The holding brake of a servo motor grips a thin disc. This hub passes the disc's torque, 60 N m, to the shaft, while the disc stays free to slide.

Datum: the shaft's shoulder, z rearward. The shaft is 35.97 across from z 0; its circlip groove begins at z 24. A key 10 wide and 20 long, with round ends, is centred at z 12 and stands 3 above the shaft.

The disc is 3 thick, at z 19.9 to 22.9, and shifts a few tenths as it wears. It has a 24-tooth internal involute spline, module 3, 20°. It arrives from the rear, already inside the brake, and must find the teeth.

Around the hub: a winding with a 91 bore up to z 6, a brake plate with an 84 bore at z 13.5 to 17.9, and another plate with a 68 bore from z 24.9. 6,000 a year.

The key sets the length and the disc sets the teeth. On the key's straight 10 mm, 60 N m at radius 18 is 3,330 N on 10 x 3, or 111 MPa. C45 steel takes that, so the hub is turned from bar, hobbed and broached.

It is 24 long and fills the space between shoulder and circlip. The boss is 50 across, which leaves 3.7 over the keyway.

Only the last 9 mm carries teeth, from z 15 to 24. That covers the disc with room for its wear. The tips are 78 across and pass the 84 bore by 3 a side. The boss is smaller than the teeth's 64.5 root circle, so the hob runs out freely.

The teeth are cut 0.15 thin, so the disc slides, and a 1 mm chamfer at the rear helps it find the teeth.

The model, in CadQuery:

```python
"""Brake hub."""

import math
import cadquery as cq

LEAD_IN = 0.5
KEY_W = 10
HUB_SEAT_D = 36
SPLINE_MODULE, SPLINE_TEETH, SPLINE_PLAY = 3, 24, 0.15
HUB_L = 24
HUB_BOSS = 50
HUB_TEETH_L = 9
HUB_KEYWAY_R = HUB_SEAT_D / 2 + 3.3


def polar(radius, angle):
    return radius * math.cos(math.radians(angle)), radius * math.sin(math.radians(angle))


def turned(point, angle):
    c, s = polar(1, angle)
    return point[0] * c - point[1] * s, point[0] * s + point[1] * c


def journal(d, start, end, first=0.0, last=0.0):
    """One outside diameter of the hub, with a chamfer at either end."""
    return list(dict.fromkeys([(d / 2 - first, start), (d / 2, start + first), (d / 2, end - last), (d / 2 - last, end)]))


PITCH_R = SPLINE_MODULE * SPLINE_TEETH / 2
BASE_R = PITCH_R * math.cos(math.radians(20))
SPLINE_ANGLES = [360 / SPLINE_TEETH * k for k in range(SPLINE_TEETH)]


def flank(radii, side, play=0.0):
    """Points on one involute flank of the hub tooth that lies along +x."""
    def involute(r):
        angle = math.acos(min(BASE_R / r, 1))
        return math.tan(angle) - angle

    return [polar(r, side * math.degrees(math.pi / 2 / SPLINE_TEETH + involute(PITCH_R) - involute(r) + play / PITCH_R)) for r in radii]


HUB_OUTSIDE = [*journal(HUB_BOSS, 0, HUB_L - HUB_TEETH_L, LEAD_IN), *journal(2 * (PITCH_R + SPLINE_MODULE), HUB_L - HUB_TEETH_L, HUB_L, LEAD_IN, 1)]
HUB_INSIDE = [(HUB_SEAT_D / 2 + LEAD_IN, 0), (HUB_SEAT_D / 2, LEAD_IN), (HUB_SEAT_D / 2, HUB_L)]

root, tip, step = PITCH_R - 1.25 * SPLINE_MODULE, PITCH_R + SPLINE_MODULE + 0.5, 360 / SPLINE_TEETH
radii = [BASE_R, BASE_R + 0.5, PITCH_R, PITCH_R + 1.8, tip]
near, far = flank(radii, 1, -SPLINE_PLAY / 2), [turned(p, step) for p in flank(radii, -1, -SPLINE_PLAY / 2)]
foot = math.degrees(math.atan2(near[0][1], near[0][0]))
gap = (
    cq.Workplane("XY", origin=(0, 0, HUB_L - HUB_TEETH_L))
    .moveTo(*polar(root, foot))
    .lineTo(*near[0])
    .spline(near[1:], includeCurrent=True)
    .lineTo(*far[-1])
    .spline(far[-2::-1], includeCurrent=True)
    .lineTo(*polar(root, step - foot))
    .close()
    .extrude(HUB_TEETH_L)
    .edges("|Z")
    .filter(lambda e: math.hypot(e.Center().x, e.Center().y) < root + 0.1)
    .fillet(0.38 * SPLINE_MODULE + 0.2)
)

hub = cq.Workplane("XZ").polyline(HUB_OUTSIDE + HUB_INSIDE[::-1]).close().revolve(360, (0, 0, 0), (0, 1, 0))
for a in SPLINE_ANGLES:
    hub = hub.cut(gap.rotate((0, 0, 0), (0, 0, 1), a))
hub = hub.cut(cq.Workplane("XY").box(HUB_KEYWAY_R, KEY_W, HUB_L, centered=(False, True, False)))

result = hub
```
